Operators glance at a small robot's head to see where the large one looks. This is the front half of that head.

- Look: as on the large robot, a wide, slightly bowed face with two oval eyes, a nose button and a crest with a broad slot above the brow. No lights.

Datum: the nodding axis; y back, z up, in mm.

- Seam with the rear half at y = 8: 92.2 wide, from z = 27.5 to 73.3. The crest runs on across it, 62 wide and up to z = 83.6. The halves must not shift sideways there.
- The neck ends in an upright tongue, 40 wide, 6 thick (y = 5 to 11), up to z = 52, with holes at x = ±13, z = 45.
- Two M3 x 14 screws come through rear half and tongue; their tips end at y = 1.
- The neck's top fills x = ±26, y = -13.5 to 26, up to z = 29.
- Neck torque: 0.76 N m. The head should weigh about 150 g, servo included.
- 30 a year.

The load is small, and the shape is all curves and recesses. At 30 a year I print it in PA12 powder, face down but tilted by 45 degrees, and paint it black. Laid flat, so gentle a bow would come out in terraces: with 0.1 mm layers the middle one is 12 mm wide.

Walls are 1.6 mm, and the face 2 mm, to keep the head light. Over the neck's top the hollow starts no lower than z = 30.6, which leaves 1.6 mm of floor there too. If it simply followed the skin, the floor would be only 0.7 mm thick in the middle, too thin to trust in printed powder. The front is bowed to a 170 mm radius. The eyes are blind recesses, 2 mm deep with 1.6 mm of wall behind them, so they read as eyes by their shadow. The crest's slot is blind too, 6 mm deep.

Two posts run back from the face and end against the tongue at y = 5. Brass M3 inserts in them catch the last 4 mm of the screws, so one pair of screws clamps face, tongue and rear half.

At both sides of the seam a lip, 1.2 mm thick, reaches 3 mm into the rear half and keeps the halves in line.

The model, in CadQuery:

```python
"""Face shell."""

import cadquery as cq

HEAD_SEAT, HEAD_SPLIT = 29, 8  # from the neck pitch axis: the head's underside, and its seam
WALL = 1.6
SEAM = 0.3  # between covers
SLIP = 0.2  # a side, round a servo or spigot in a printed piece
GRIP = 0.04
INSERT_LENGTH = 4
HEAD = [(-32, 39.3, 37, 70), (-27, 40.6, 32.6, 71.2), (-20, 43, 29.8, 72.4), (-10, 45.5, 28, 73.2), (0, 46.3, 27.5, 73.4),
        (HEAD_SPLIT, 46.1, 27.5, 73.3), (17, 44.8, 28, 72.8), (27, 41.3, 30.5, 70.8), (34, 35.5, 35.5, 66.5)]
TONGUE = (40, 6, 23)
HEAD_LIP = (1.2, 3)
FACE_Y, FACE_R, FACE_EDGE, FACE_WALL = -31, 170, 3, 2
EYE_X, EYE_Z, EYE, EYE_DEPTH = 18.8, 53.6, (6.5, 8.6), 2
NOSE_Z, NOSE_R, NOSE_PROUD = 46.2, 2.6, 1.8
CREST_HALF, CREST_ROOT, CREST_Z, CREST_Y = 31, 66, (79, 83.6), -26
WINDOW_HALF, WINDOW_Z, WINDOW_DEPTH = 25.8, (77.6, 79.3), 6
FAR = 200


def both(x, y):
    return [(-x, y), (x, y)]


def slab(half, y0, y1, height):
    return cq.Workplane("XY").box(2 * half, y1 - y0, height, centered=(True, False, False)).translate((0, y0, 0))


def posts(d, y, length):
    """Rods on the head's screw axes, running forward from y."""
    return cq.Workplane("XZ", origin=(0, y, 0)).pushPoints(both(13, 45)).circle(d / 2).extrude(length)


def head_outline(y, half, bottom, top, wall=0):
    """Four arcs with round corners, like an old television screen."""
    half, bottom, top = half - wall, bottom + 1.4 * wall, top - wall
    low, high = (0.91 * half, bottom + 3), (0.905 * half, top - 4.2)
    wire = (
        cq.Workplane("XZ", origin=(0, y, 0))
        .moveTo(-low[0], low[1])
        .threePointArc((0, bottom), low)
        .threePointArc((half, (bottom + top) / 2), high)
        .threePointArc((0, top), (-high[0], high[1]))
        .threePointArc((-half, (bottom + top) / 2), (-low[0], low[1]))
        .close()
        .val()
    )
    return wire.fillet2D(3.5, wire.Vertices())


def head_loft(rows, wall=0):
    return cq.Workplane(obj=cq.Solid.makeLoft([head_outline(*row, wall) for row in rows]))


def arched(half, bottom, side, top, y0, y1):
    return (
        cq.Workplane("XZ", origin=(0, y1, 0))
        .moveTo(-half, side)
        .lineTo(-half, bottom)
        .lineTo(half, bottom)
        .lineTo(half, side)
        .threePointArc((0, top), (-half, side))
        .close()
        .extrude(y1 - y0)
        .edges("|Y")
        .edges(">Z")
        .fillet(2)
    )


def behind(y):
    """All that lies behind a bowed face whose middle is at y."""
    return cq.Workplane("XY", origin=(0, y + FACE_R, 0)).circle(FACE_R).extrude(FAR)


def eyes(depth, more=0):
    """Both eyes, from the front back to a bowed floor."""
    return (
        cq.Workplane("XZ")
        .pushPoints(both(EYE_X, EYE_Z))
        .ellipse(EYE[0] + more, EYE[1] + more)
        .extrude(40)
        .cut(behind(FACE_Y + depth))
    )


crest = (
    arched(CREST_HALF, CREST_ROOT, *CREST_Z, -40, 40)
    .intersect(behind(CREST_Y))
    .faces("<Y")
    .edges("not <Z")
    .fillet(1.5)
    .cut(arched(WINDOW_HALF, 60, *WINDOW_Z, -50, CREST_Y + WINDOW_DEPTH))
)

room = (
    head_loft([*HEAD[:-1], (HEAD[-1][0] - WALL, *HEAD[-1][1:])], WALL)
    .intersect(behind(FACE_Y + FACE_WALL))
    .union(arched(CREST_HALF - WALL, CREST_ROOT, CREST_Z[0] - WALL, CREST_Z[1] - WALL, CREST_Y + WINDOW_DEPTH + WALL, 40))
    .cut(posts(7, HEAD_SPLIT, 53))
    .cut(eyes(EYE_DEPTH + WALL, WALL))
    .cut(slab(30, -16, 28, HEAD_SEAT + WALL))  # leaves a full wall over the neck's top
)

head = (
    head_loft(HEAD)
    .intersect(behind(FACE_Y))
    .faces("<Y")
    .edges()
    .fillet(FACE_EDGE)
    .union(crest)
    .cut(room)
    .cut(slab(30, -16, 28, HEAD_SEAT))
    .cut(slab(TONGUE[0] / 2 + SLIP, HEAD_SPLIT - TONGUE[1] / 2, HEAD_SPLIT + TONGUE[1] / 2, HEAD_SEAT + TONGUE[2] + 1))
    .cut(slab(FAR, HEAD_SPLIT - SEAM / 2, FAR, FAR))
)

seam, (thick, long) = next(row for row in HEAD if row[0] == HEAD_SPLIT), HEAD_LIP


def seam_plug(y, wall, length):
    """The head's section at the seam, running forward from y."""
    return cq.Workplane("XZ").add(head_outline(y, *seam[1:], wall)).toPending().extrude(length)


# at both sides they reach into the back
lips = (
    seam_plug(HEAD_SPLIT + long, WALL + 0.4, 2 * long)
    .union(seam_plug(HEAD_SPLIT - SEAM, WALL / 2, long - SEAM))
    .cut(seam_plug(HEAD_SPLIT + long, WALL + 0.4 + thick, 2 * long))
    .cut(slab(CREST_HALF, -FAR, FAR, FAR))
)

# profiles (radius, height) about the nose's axis, which points forward
nose = cq.Plane(origin=(0, FACE_Y, NOSE_Z), xDir=(1, 0, 0), normal=(0, 0, -1))
nose_r = NOSE_R + 0.4
nose_seat = (
    cq.Workplane(nose)
    .polyline([(0, -0.6), (nose_r, -0.6), (nose_r, -0.5), (nose_r + 0.8, 0.3), (0, 0.3)])
    .close()
    .revolve(360, (0, 0, 0), (0, 1, 0))
)
nose_button = (
    cq.Workplane(nose)
    .moveTo(0, -1)
    .lineTo(NOSE_R, -1)
    .lineTo(NOSE_R, NOSE_PROUD - (NOSE_R - 0.2))
    .tangentArcPoint((0.2, NOSE_PROUD), relative=False)
    .lineTo(0, NOSE_PROUD)
    .close()
    .revolve(360, (0, 0, 0), (0, 1, 0))
)

# Holes for the heat-set inserts.
nests = posts(3 + 1 - GRIP, HEAD_SPLIT - TONGUE[1] / 2, INSERT_LENGTH + 1)

result = (
    head.union(lips)
    .cut(eyes(EYE_DEPTH))
    .cut(nose_seat)
    .union(nose_button)
    .cut(nests)
)
```
